- Holds a fan guard in the rear end of a heater's round casing.
- Datum: the rear edge of the casing's lower half, on its axis; angles from the top. The upper half runs on behind it as a hood.
- Casing: bore 398 mm, 1 mm steel, split at the height of the axis. The upper half lifts off for service, and the guard should stay in place then.
- The lower half has 5.5 mm holes for No. 10 tapping screws, 14.5 mm ahead of the datum, at 97° and 105° on both sides.
- Guard: a 2 mm steel sheet, 197.5 mm in radius, cut off straight 44 mm below the axis. Its front face lies 25 mm ahead of the datum, and it is joined permanently to this part.
- Motor support and wiring fill the casing from 32 mm ahead of the datum.
- Hand pressure, vibration at 29 Hz, damp air.
- 1,500 yearly.

The guard sheet has no edge to screw through, so it needs a band to stand on. I roll one from 1.5 mm steel, laser-cut flat with its holes. Its outside fits the casing's 199 mm bore radius and its inside the guard's 197.5 mm, so the guard drops in and is tacked along its edge.

The band is 25 mm wide, from 2 to 27 mm ahead of the datum. That puts the screws on its middle line and keeps it 5 mm clear of the motor support.

It spans 109° each way from the top. The guard's straight foot meets the bore at 103°, so the band backs the whole curved edge and goes on past the lower screws.

All four 3.7 mm pilot holes are below the split, so the guard stays in place when the upper casing comes away. Band and guard are painted together after welding.

CAD program (CadQuery, mm):

```python
"""Guard rim. x runs rearward along the casing's axis, z up; the brief's datum is at x = 1352."""

import math

import cadquery as cq

THIN, THICK = 1.0, 1.5  # steel sheet: the casing's, and this band's
PILOT = 3.7
SHELL_R = 200
BORE_R = SHELL_R - THIN
GUARD_X, RIM_W, RIM_ANGLE, RIM_SCREWS = 1325, 25, 109, (97, 105)
SIDES = (-1, 1)


def radial(x, angle, r):
    """A place round the shell's axis, with z pointing outward."""
    return cq.Location((0, 0, 0), (1, 0, 0), angle) * cq.Location((x, 0, r))


RIM_HOLES = [radial(GUARD_X + RIM_W / 2, s * a, SHELL_R) for s in SIDES for a in RIM_SCREWS]

r = BORE_R - THICK
end_y = math.sin(math.radians(RIM_ANGLE))
end_z = math.cos(math.radians(RIM_ANGLE))

rim = (
    cq.Workplane("YZ", origin=(GUARD_X, 0, 0))
    .moveTo(BORE_R * end_y, BORE_R * end_z)
    .threePointArc((0, BORE_R), (-BORE_R * end_y, BORE_R * end_z))
    .lineTo(-r * end_y, r * end_z)
    .threePointArc((0, r), (r * end_y, r * end_z))
    .close()
    .extrude(RIM_W)
)
holes = cq.Workplane("XY").pushPoints(RIM_HOLES).cylinder(10, PILOT / 2)

result = rim.cut(holes)
```
